- Carries one end of the 24 cells in a drone battery, so that the welded strips between them bear no weight. Two a battery, 800 a year.
- Cells: 18.4 across, 65 long, 47 g each, in three rows of eight. Pitch 19.4, rows 16.8 apart, the middle row shifted 9.7 toward the rear.
- Flat metal strips are welded across the cell ends and must lie on the poles.
- Glue on the four corner cells keeps the holder from sliding along the cans.
- Datum: the middle row's line and the front outer cells' centres.
- Case: walls 27 above and below the middle row. Ribs 1.4 wide point inward midway between the first two and the last two outer cells, to 22 from the middle row.
- A circuit board stands 12.1 ahead of the datum, the case's rear wall 155.9 behind it.
- The cells warm up in use, and the material must not feed a fire.

Twenty-four close bores in a thin plate suit moulding, here in flame-retardant PC-ABS. The plate is 6 thick, enough to hold a can upright.

The bores are 18.5 at their tight end and open by 1 degree, which serves both as draft and as lead-in for the cells. At the given pitch 0.9 of plastic remains between bores at one face and 0.7 at the other. The same 0.9 forms the rim round the outer cells. It reaches 26.95 from the middle row, just inside the case.

The wall is not even, though. Between each three neighbouring bores the plastic is 3.9 thick, over four times the wall. These 28 spots cool last, sink and can pull the bores out of round. Before the mould is made, each must get a through hole 2 across, drafted like the bores, which leaves about 0.9 to each bore.

The rim follows the cells in scallops. The case's ribs reach into these and locate the pack lengthwise, without extra lugs. They have about 0.3 to spare on either side; on the way back the case's rear wall stops the holder first, after 0.2.

All bores go right through. The holder can therefore sit 0.2 below the poles, and the flat strips touch metal first. Turned over, the same moulding fits the other end of the cells, so one mould serves both.

CAD program (OpenSCAD, mm):

```openscad
/*
Cell holder. The right one; turned over it is the left. Keeps the cans 1 mm apart and carries their weight, so that the welds don't.

X points out of the pack, from the middle of the plate's thickness; Y points to the rear and Z up.
The origin is the aircraft's: the brief's datum lies at Y = CELL_U, Z = CELL_V.
*/

$fn = 96;

CELL_PITCH = 19.4;
CELL_U = -62.5;
CELL_V = 44.2;
HOLDER_T = 6;
HOLDER_BORE = 18.5;
HOLDER_WALL = 0.9;
DRAFT = 1;
eps = 0.01;

ROW_STEP = CELL_PITCH * sin(60);
CELLS = [
    for (column = [0:7], place = [[1, 0], [-1, 0], [0, 0.5]])
        [CELL_U + (column + place[1]) * CELL_PITCH, CELL_V + place[0] * ROW_STEP]
];

r = HOLDER_BORE / 2;
face = HOLDER_T / 2;

// Rims narrow towards the pack.
module rim() {
    outer = r + HOLDER_WALL;
    translate([0, 0, -face])
        cylinder(h = HOLDER_T, r1 = outer - HOLDER_T * tan(DRAFT), r2 = outer);
}

// Bores narrow away from the pack.
module bore() {
    translate([0, 0, -face - eps])
        cylinder(h = HOLDER_T + 2 * eps,
                 r1 = r + (HOLDER_T + eps) * tan(DRAFT),
                 r2 = r - eps * tan(DRAFT));
}

module holder() {
    difference() {
        union() {
            for (cell = CELLS) translate(cell) rim();
            linear_extrude(height = HOLDER_T, center = true)
                polygon([for (k = [0, 2, 1, 22, 23, 21]) CELLS[k]]);
        }
        for (cell = CELLS) translate(cell) bore();
    }
}

rotate([90, 0, 90]) holder();
```
